Body of a flanged ball screw nut; 6,000 a year. Datum: middle of the bore, z toward the flange end, angles from x.

- **Thrust:** 5 kN running, 53.1 kN standing, either way.
- **Housing:** bore 50 H7, face at z 9.5, four M8 on a 65 mm circle at ±30° and 180 ±30°. Height limit 66 mm along y.
- **Balls:** 6.35 mm on a 32 mm circle, lead 10 right-hand, track at z -5 at 0°. Screw crest 30.5 mm.
- **Ball returns, entering from the bore:** at -120, 0 and 120°, z -13.33, 0 and 13.33; 25 wide, 18 high, backs 22.93 from the axis. Each is held by a 1.5 mm pin at radius 21, driven from an end.
- **Caps:** 47.65 mm bores, shoulders at z ±21.5, four M2 on a 44 mm circle from 75° (rear: 15°). Wipers lie at z ±24.
- **Grease nipple:** M6, at 0°.

Our grinder follows no helix, and we turn no hard steel.

The track must be hard but cannot be ground or turned afterwards. I take 31CrMoV9, turned and milled, with the track as the last soft cut, then nitrided without a quench. Barrel (49.98 mm) and flange seat are ground, with a relief 0.3 mm deep between them.

The track is a gothic arch of 3.35 mm radius, flared beside each return so that balls load gradually. The returns sit in blind pockets, milled from the bore and 18.3 mm high. About 2.0 mm of barrel stays behind them, 1.7 mm in the relief. More than 600 mm² of section remains there, so 53.1 kN gives a mean below 90 MPa.

Pilots of 47.6 x 2.5 mm centre the caps and close the outer pockets with 1.5 mm of steel at the end. These pockets reach 1 mm into the pilots, where only 0.8 mm stays behind them. The flange is 80 mm, 11 thick and 60 over flats. Its M6 port lies at z 15, between two bolt holes, and meets the track's bottom.

CAD program (CadQuery, mm):

```python
"""Nut body."""

from math import cos, radians, sin, sqrt, tan
import cadquery as cq

lead = 10
ball_circle = 32
ball_d = 6.35
bore_d = 33.5
bore_chamfer = 0.5
flank_r = 3.35  # gothic arch of 0.53 ball diameters
contact_angle = 45  # with the play taken up
axial_play = 0.05  # on the screw, without preload; each nut is gauged and gets the size group of balls that gives it
helix_room = 0.01  # a side: the arch is drawn along the axis, and the balls cross it at the lead angle
circuits = 3
circuit_turn = 360 / circuits  # from one return to the next, so that the balls' side forces cancel
circuit_pitch = lead * (1 + circuit_turn / 360)
run_in_angle, run_in_d, run_in_lift = 42, 14, 0.1  # the track flares to the channel's size at each side of a return
blunt_start, blunt_sweep, blunt_r, blunt_depth, blunt_tool_d = 190, 55, 18.3, 3, 16  # the thin end of the land is cut back
body_d, body_length = 49.98, 43  # 50 g6 of DIN 69051, for a housing bore of 50 H7
flange_d, flange_flats, flange_t, corner_r = 80, 60, 11, 3
spigot_d, spigot_h = 51.4, 1  # clear of the heads of M8 socket screws
pilot_d, pilot_h, pilot_chamfer = 47.6, 2.5, 0.3  # at each end: centres the cap, and closes the outer pocket
edge_chamfer = 0.5
relief_w, relief_depth, relief_r, relief_slope = 2.5, 0.3, 0.6, 15  # DIN 509 E, for the grinding wheel
bolt_circle, bolt_angle, bolt_hole_d = 65, 30, 8.4  # the circle of DIN 69051, but four holes for M8 (ISO 273, fine), to which the housing is tapped
bolt_sink_d = 9.2
port_d, port_thread, port_depth = 6, 7.5, 9  # M6 for a DIN 71412 grease nipple, in the rim between two bolt holes
port_core_d = 5
port_feed_d = 2
screw_d = 2
screw_circle = 44
screw_angle = 75
screw_core_d, screw_thread, screw_depth = 1.6, 4.5, 6
end_z = body_length / 2
face_z = end_z + pilot_h
flange_z = end_z - spigot_h
seat_z = flange_z - flange_t
port_z = flange_z - flange_t / 2
relief_ramp = relief_depth / tan(radians(relief_slope))
pocket_d, pocket_span, pocket_x = 22.5, 2.5, 11.7
insert_h = 18
pocket_h = insert_h + 0.3
channel_r = 3.35
pin_d = 1.5
pin_r = 21
pin_grip = 3
flank_shift = flank_r - ball_d / 2
flank_centre = cq.Vector(
    ball_circle / 2 - flank_shift * cos(radians(contact_angle)),
    axial_play / 4 + helix_room - flank_shift * sin(radians(contact_angle)),
    0,
)
screw_angles = [screw_angle + 90 * k for k in range(4)]
both_ways = [cq.Location((0, 0, 0), (1, 0, 0), angle) for angle in (0, 180)]
insert_places = [cq.Location((0, 0, k * circuit_pitch), (0, 0, 1), k * circuit_turn) for k in (-1, 0, 1)]
pin_tips = [
    place * both_ways[k] * cq.Location((pin_r, 0, insert_h / 2 - pin_grip))
    for place, k in zip(insert_places, (1, 1, 0))
]


def polar(r, angle, z=0):
    return cq.Vector(r * cos(radians(angle)), r * sin(radians(angle)), z)


bolt_places = [polar(bolt_circle / 2, side + turn, flange_z) for side in (0, 180) for turn in (-bolt_angle, bolt_angle)]


def track_z(angle):
    """Height of the track at an angle from the middle insert."""
    return lead * (angle / 360 - 0.5)


def flank_half_width(r):
    """Half the width of the gothic groove at a radius."""
    return flank_centre.y + sqrt(flank_r**2 - (r - flank_centre.x) ** 2)


def track_turn():
    """One turn of the gothic groove, from the middle insert."""
    mouth = ball_circle / 2
    bottom = flank_centre.x + sqrt(flank_r**2 - flank_centre.y**2)
    half_width = flank_half_width(mouth)
    contact_x = flank_centre.x + flank_r * cos(radians(contact_angle))
    contact_y = flank_centre.y + flank_r * sin(radians(contact_angle))
    return (
        cq.Workplane("XZ")
        .moveTo(mouth, half_width)
        .threePointArc((contact_x, contact_y), (bottom, 0))
        .threePointArc((contact_x, -contact_y), (mouth, -half_width))
        .close()
        .sweep(cq.Wire.makeHelix(lead, lead, mouth), isFrenet=True)
    )


def copies(tool, places):
    """The tool at each of the places."""
    return cq.Workplane("XY").newObject([tool.val().moved(place) for place in places])


turn, run_in_r = track_turn(), run_in_d / 2 - channel_r * cos(radians(contact_angle))

flat_x = sqrt((flange_d / 2) ** 2 - (flange_flats / 2) ** 2)
flange = (
    cq.Workplane("XY", origin=(0, 0, seat_z))
    .moveTo(-flat_x, flange_flats / 2)
    .lineTo(flat_x, flange_flats / 2)
    .threePointArc((flange_d / 2, 0), (flat_x, -flange_flats / 2))
    .lineTo(-flat_x, -flange_flats / 2)
    .threePointArc((-flange_d / 2, 0), (-flat_x, flange_flats / 2))
    .close()
    .extrude(flange_t)
    .edges("|Z")
    .fillet(corner_r)
    .faces("|Z")
    .edges()
    .chamfer(edge_chamfer)
)

body_r, pilot_r, spigot_r = body_d / 2, pilot_d / 2, spigot_d / 2
neck_r = body_r - relief_depth
barrel = (
    cq.Workplane("XZ")
    .polyline([
        (0, -face_z),
        (pilot_r - pilot_chamfer, -face_z),
        (pilot_r, -face_z + pilot_chamfer),
        (pilot_r, -end_z),
        (body_r - edge_chamfer, -end_z),
        (body_r, -end_z + edge_chamfer),
        (body_r, seat_z - relief_w),
    ])
    .lineTo(neck_r, seat_z - relief_w + relief_ramp)
    .lineTo(neck_r, seat_z - relief_r)
    .tangentArcPoint((neck_r + relief_r, seat_z), relative=False)
    .lineTo(spigot_r, seat_z)
    .lineTo(spigot_r, end_z - edge_chamfer)
    .lineTo(spigot_r - edge_chamfer, end_z)
    .lineTo(pilot_r, end_z)
    .lineTo(pilot_r, face_z - pilot_chamfer)
    .lineTo(pilot_r - pilot_chamfer, face_z)
    .lineTo(0, face_z)
    .close()
    .revolve(360, (0, 0, 0), (0, 1, 0))
)

body = (
    flange.union(barrel)
    .copyWorkplane(cq.Workplane("XY"))
    .pushPoints(bolt_places)
    .cskHole(bolt_hole_d, bolt_sink_d, 90, depth=flange_t)
)

# Bore, cap screws and the land's blunt end, from both faces
screw_places = [polar(screw_circle / 2, angle) for angle in screw_angles]
blunt_end = blunt_start + blunt_sweep
blunt_path_r = blunt_r - blunt_tool_d / 2
blunt_inner_r = blunt_r - blunt_tool_d
blunt_from = polar(blunt_r, blunt_start)
for side in (1, -1):
    face = cq.Workplane(cq.Plane(origin=(0, 0, side * face_z), xDir=(1, 0, 0), normal=(0, 0, side)))
    body = (
        body.copyWorkplane(face)
        .cskHole(bore_d, bore_d + 2 * bore_chamfer, 90, depth=face_z)
        .pushPoints(screw_places)
        .hole(screw_d, screw_thread)
        .pushPoints(screw_places)
        .hole(screw_core_d, screw_depth)
        .moveTo(blunt_from.x, blunt_from.y)
        .threePointArc(polar(blunt_r, blunt_start + blunt_sweep / 2), polar(blunt_r, blunt_end))
        .threePointArc(
            polar(blunt_path_r, blunt_end) + polar(blunt_tool_d / 2, blunt_end + 90),
            polar(blunt_inner_r, blunt_end),
        )
        .threePointArc(polar(blunt_inner_r, blunt_start + blunt_sweep / 2), polar(blunt_inner_r, blunt_start))
        .threePointArc(
            polar(blunt_path_r, blunt_start) + polar(blunt_tool_d / 2, blunt_start - 90),
            blunt_from,
        )
        .close()
        .cutBlind(-blunt_depth)
    )

# Grease port, which opens at the bottom of the front circuit's track, where no ball touches
body = (
    body.copyWorkplane(cq.Workplane("YZ", origin=(flange_d / 2, 0, port_z)))
    .hole(port_d, port_thread)
    .moveTo(0, 0)
    .hole(port_core_d, port_depth)
    .moveTo(0, 0)
    .hole(port_feed_d, flange_d / 2)
)

# Pockets and pin holes for the inserts
pocket = (
    cq.Workplane("XY", origin=(pocket_x, 0, -pocket_h / 2))
    .slot2D(pocket_span + pocket_d, pocket_d, 90)
    .extrude(pocket_h)
)
pin_hole = cq.Workplane("XY").circle(pin_d / 2).extrude(face_z)
body = body.cut(copies(pocket, insert_places)).cut(copies(pin_hole, pin_tips))

# The track, and its six run-ins, where the balls take up their load by degrees
turn_places = [cq.Location((0, 0, track_z(360 * k))) for k in range(-circuits, circuits + 1)]
run_in = cq.Location(
    polar(ball_circle / 2 + run_in_lift - run_in_r, run_in_angle, track_z(run_in_angle)),
    cq.Vector(0, 0, 1),
    run_in_angle + 180,
)
flare = cq.Workplane(obj=cq.Solid.makeTorus(run_in_r, channel_r))
body = body.cut(copies(turn, turn_places)).cut(
    copies(flare, [place * way * run_in for place in insert_places for way in both_ways])
)

result = body
```
